- Job: push a floor robot's sliding bumper forward again after each knock. One works on the left and one on the right.
- Datum: centre of the first of two 2.2 mm screws; x runs to the second, 7 mm away; y points toward the bumper.
- The screws stand in posts 4.8 mm across. The left posts end 40.8 mm above the floor, the right ones 31 mm.
- The bumper's smooth upright wall is met at x 40, y 10, anywhere from 30 to 42 mm above the floor.
- The wall moves 4 mm back toward the posts, at 52° to the line of the screws.
- Force on the wall: 0.5 to 1.5 N at rest, at most 2.5 N at full travel.
- Dry indoor dust.
- 200,000 a year.

One stamping should serve both sides. The left posts are higher than the right ones, so the same spring fits the right when turned over: its blade hangs below the tab on one side and stands above it on the other.

I blank it from 0.25 mm stainless 301 and bend it. A folded tab, 14 by 9 mm, takes both screws, and its upright wall stiffens the root. From there a blade 8 mm high runs free for 30 mm to the contact. Its rate is 3 × 193,000 × 0.0104 / 30³ = 0.22 N/mm.

Set 4 mm beyond its fitted shape, it presses with about 0.9 N at rest. It meets the wall at a slant, which raises the force to about 2 N at full travel. Stress at the root is then at most 6 × 2 × 30 / (8 × 0.25²) = 720 MPa, against roughly 1,000 for hard-rolled strip. The last 5 mm bend away, so a rounded crest slides on the bumper and not a cut edge.

The part in FreeCAD (millimetres):

```python
"""Leaf spring. A blade on edge along x, hanging from a screwed tab.

The origin lies at the tab's end, on the front of its upright wall and halfway up it; the first screw is at x 3.5, y -5. z points up on the left side and down on the right.
Drawn as fitted, at rest against the bumper. Bend it so that its crest, when free, stands 4 mm further toward +y.
"""

import math
import FreeCAD as App
import Part
from FreeCAD import Vector

SMALL_CLEAR = 2.5
LEAF_T = 0.25
LEAF_LEGS, LEAF_BENDS = (17, 27, 5), (-10, 40)
LEAF_TAB, LEAF_HOLES = (14, 9), [(3.5, -5), (10.5, -5)]


def polar(r, angle, about=(0, 0)):
    return about[0] + r * math.cos(math.radians(angle)), about[1] + r * math.sin(math.radians(angle))


def bearing_of(a, b):
    return math.degrees(math.atan2(b[1] - a[1], b[0] - a[0]))


def poly(*corners):
    """A polygon; a corner with a third number is rounded by it."""
    points = [Vector(c[0], c[1], 0) for c in corners]
    bits = []
    for k, c in enumerate(corners):
        p = points[k]
        if len(c) == 3:
            r = c[2]
            u = (points[k - 1] - p).normalize()
            v = (points[(k + 1) % len(points)] - p).normalize()
            half = u.getAngle(v) / 2
            reach = r / math.tan(half)
            middle = p + (u + v).normalize() * (r / math.sin(half) - r)
            bits.append((p + u * reach, middle, p + v * reach))
        else:
            bits.append((p,))
    edges = []
    for bit, following in zip(bits, bits[1:] + bits[:1]):
        if len(bit) == 3:
            edges.append(Part.Arc(*bit).toShape())
        edges.append(Part.LineSegment(bit[-1], following[0]).toShape())
    return Part.Face(Part.Wire(edges))


def bent(path, t, radius):
    """The section of a strip of thickness t that lies to the left of path."""
    ways = [bearing_of(a, b) for a, b in zip(path, path[1:])]
    turns = [(b - a + 180) % 360 - 180 for a, b in zip(ways, ways[1:])]
    right = [(*p, radius + t * (turn > 0)) for p, turn in zip(path[1:], turns)]
    left = [(*polar(t / math.cos(math.radians(turn / 2)), way + 90 + turn / 2, p), radius + t * (turn < 0)) for p, way, turn in zip(path[1:], ways, turns)]
    return poly(path[0], *right, path[-1], polar(t, ways[-1] + 90, path[-1]), *left[::-1], polar(t, ways[0] + 90, path[0]))


path = [(0, 0)]
for k, leg in enumerate(LEAF_LEGS):
    path.append(polar(leg, sum(LEAF_BENDS[:k]), path[-1]))

# The tab's section is drawn in y and z
tab = bent([(0, -5), (0, 5), (-LEAF_TAB[1], 5)], LEAF_T, 1.2).extrude(Vector(0, 0, LEAF_TAB[0]))
tab.Placement = App.Placement(Vector(0, 0, 0), App.Rotation(Vector(1, 1, 1), 120))

blade = bent(path, LEAF_T, 1.2).extrude(Vector(0, 0, 8))
blade = blade.mirror(Vector(0, 0, 0), Vector(0, 1, 0)).translated(Vector(0, 0, -5))

leaf = tab.fuse(blade)
for x, y in LEAF_HOLES:
    leaf = leaf.cut(Part.makeCylinder(SMALL_CLEAR / 2, 2, Vector(x, y, 4)))

result = leaf.removeSplitter()
Part.show(result)
```
